- Ties the upper and lower skins of a drone's wing together between ribs, so that they keep their shape.
- Runs straight from x 52, at a rib face 420.1 out from the centreline, to x 34, at a rib face 948.5 out. Here x counts toward the nose from midway between the front and rear lift rotors.
- Between the skins there is about 38 mm of height at the inner end and 23 mm at the outer end, on smooth curves.
- It crosses two 3 mm ribs, at 545 and 720 out. Each is notched from above to 6.2 mm below the wing's top surface.
- The upper skin pulls with up to 600 Pa over a strip 50 wide.
- It goes in from above, before the upper skin closes the wing.
- One in each wing: 400 a year. -20 to 60 °C.

The pull is 600 Pa × 50 mm = 0.03 N per millimetre of length. On a 2 mm web that is 0.015 MPa, so rigid foam is ample, and nothing heavier earns its place.

I laser-cut it flat from 2 mm sheet. Top and bottom follow the skins with 0.1 mm left for adhesive. It is about 528 mm long and stops 0.5 mm short of the ribs at its ends.

Where it crosses a rib, a slot 4 mm wide is open from below. A bridge a little over 5 mm high stays on top and drops into the rib's notch. The web thus goes in as one piece and stands upright while the glue sets. Being flat, the same cut serves both wings.

CAD program (OpenSCAD, mm):

```openscad
// Outer middle web, in its own frame: x runs outward along it from its inner end, z up from the wing's chord plane; y = 0 is mid-thickness.

$fn = 96;

PLY = 3;
THICK_PLY = 6;
HALF_SPAN = 1250;
ROOT_Y = 100;
// y, x of the nose, fullness
PLANFORM = [[100, 189, 1.17], [250, 171, 1.06], [406, 154, 1.01], [540, 137, 1], [700, 113, 1], [850, 86, 1], [1000, 49, 1],
            [1100, 12, 1], [1170, -24, 1], [1215, -58, 1], [1240, -88, 0.85], [1250, -112, 0.35]];
TRAILING_X = [-135, -169];  // at root and tip
SKIN = 0.6;  // skin of wing and tail
EDGE = 0.6;  // half thickness of the trailing edge
FOAM = 2;  // thickness of the web
FOAM_LAP = 6;  // how deep it is let into a rib that it crosses
STATIONS = [for (k = [0:12]) pow(k / 12, 2)];
UPPER = [0, 1.8, 3.6, 5.4, 7.1, 8.6, 9.7, 10.2, 10, 8.85, 6.6, 3.45, 0];
LOWER = [0, 1.1, 2.05, 2.75, 3.15, 3.25, 3.1, 2.78, 2.34, 1.84, 1.29, 0.67, 0];
BOOM_Y = 406;
INSERT_SIZE = [12, 16];
BOOM_RIB = INSERT_SIZE[1] / 2 + 0.1 + THICK_PLY / 2;
OUTBOARD_BOOM_RIB_Y = BOOM_Y + BOOM_RIB;
AILERON_RIB_Y = 545;
SERVO_RIB_Y = 720;
OUTER_RIB_Y = 950;

// Ends of the web in the wing
x0 = 52;
x1 = 34;
y0 = OUTBOARD_BOOM_RIB_Y + THICK_PLY / 2 + 0.5;
y1 = OUTER_RIB_Y - PLY / 2 - 0.5;
length = norm([x1 - x0, y1 - y0]);


function secant(rows, j, c) = (rows[j + 1][c] - rows[j][c]) / (rows[j + 1][0] - rows[j][0]);

function slope(rows, i, c) =
    let (p = secant(rows, max(i - 1, 0), c), q = secant(rows, min(i, len(rows) - 2), c))
    p * q > 0 ? 2 * p * q / (p + q) : 0;

// Cubic from v0 to v1 with end slopes m0 and m1, for t from 0 to 1
function hermite(v0, v1, m0, m1, t) =
    (1 + 2 * t) * pow(1 - t, 2) * v0 + t * pow(1 - t, 2) * m0
    + t * t * (3 - 2 * t) * v1 + t * t * (t - 1) * m1;

// Column c at x, on a fair curve that passes through the given rows and never overshoots them.
function blend(rows, x, c = 1) =
    let (k = min(max(len([for (r = rows) if (r[0] <= x) 1]) - 1, 0), len(rows) - 2),
         step = rows[k + 1][0] - rows[k][0])
    hermite(rows[k][c], rows[k + 1][c], step * slope(rows, k, c), step * slope(rows, k + 1, c),
            (x - rows[k][0]) / step);

function trailing(y) = lookup(y, [[ROOT_Y, TRAILING_X[0]], [HALF_SPAN, TRAILING_X[1]]]);

// [x, z] from nose to trailing edge on one side of an aerofoil.
function foil_side(nose, tail, table, fullness = 1) =
    let (chord = nose - tail)
    [for (i = [0:len(table) - 1])
        [nose - STATIONS[i] * chord, table[i] * chord * fullness / 100 + EDGE * STATIONS[i]]];

// One side of the wing's section at y, wall inside the skin, with heights counted away from the chord.
function wing_side(y, table, wall = 0) =
    [for (p = foil_side(blend(PLANFORM, y, 1) - 0.7 * wall, trailing(y) + wall / 2, table, blend(PLANFORM, y, 2)))
        [p[0], p[1] - wall]];

// Height of one side of an aerofoil at x.
function thickness(points, x) =
    let (nose = points[0][0])
    blend([for (p = points) [sqrt(nose - p[0]), p[1]]], sqrt(nose - x));

function wing_top(x, y, wall = 0) = thickness(wing_side(y, UPPER, wall), x);
function wing_under(x, y, wall = 0) = -thickness(wing_side(y, LOWER, wall), x);

// Slopes per step that make the curvature continuous, found by relaxation; the end slopes stay.
function relax(z, m, rounds = 40) =
    rounds == 0 ? m :
    relax(z, [for (i = [0:len(z) - 1])
        i == 0 || i == len(z) - 1 ? m[i] : (3 * (z[i + 1] - z[i - 1]) - m[i - 1] - m[i + 1]) / 4], rounds - 1);

// Smooth curve through points that are evenly spaced in x.
function spline(points) =
    let (n = len(points) - 1,
         z = [for (p = points) p[1]],
         first = (-11 * z[0] + 18 * z[1] - 9 * z[2] + 2 * z[3]) / 6,
         last = (11 * z[n] - 18 * z[n - 1] + 9 * z[n - 2] - 2 * z[n - 3]) / 6,
         m = relax(z, [for (i = [0:n]) i == 0 ? first : i == n ? last : 0]),
         steps = ceil($fn / n))
    [for (i = [0:n - 1], s = [0:steps]) if (s < steps || i == n - 1)
        let (t = s / steps)
        [points[i][0] + (points[i + 1][0] - points[i][0]) * t, hermite(z[i], z[i + 1], m[i], m[i + 1], t)]];

function reversed(points) = [for (i = [len(points) - 1:-1:0]) points[i]];


// The lower of the skin's heights over the web's two faces, so that it fits under the slope
top = [for (k = [0:8])
    [length * k / 8, min([for (dx = [-FOAM / 2, FOAM / 2])
        wing_top(x0 + (x1 - x0) * k / 8 + dx, y0 + (y1 - y0) * k / 8, SKIN + 0.1)])]];
bottom = [for (k = [0:8])
    [length * k / 8, max([for (dx = [-FOAM / 2, FOAM / 2])
        wing_under(x0 + (x1 - x0) * k / 8 + dx, y0 + (y1 - y0) * k / 8, SKIN + 0.1)])]];

module web() {
    rotate([90, 0, 0])
        linear_extrude(height = FOAM, center = true)
            difference() {
                polygon(concat(spline(top), reversed(spline(bottom))));
                // Slots for the ribs that it crosses
                for (y = [AILERON_RIB_Y, SERVO_RIB_Y])
                    translate([length * (y - y0) / (y1 - y0) - (PLY + 1) / 2,
                               wing_top(lookup(y, [[y0, x0], [y1, x1]]), y) - FOAM_LAP - 50])
                        square([PLY + 1, 50]);
            }
}

web();
```
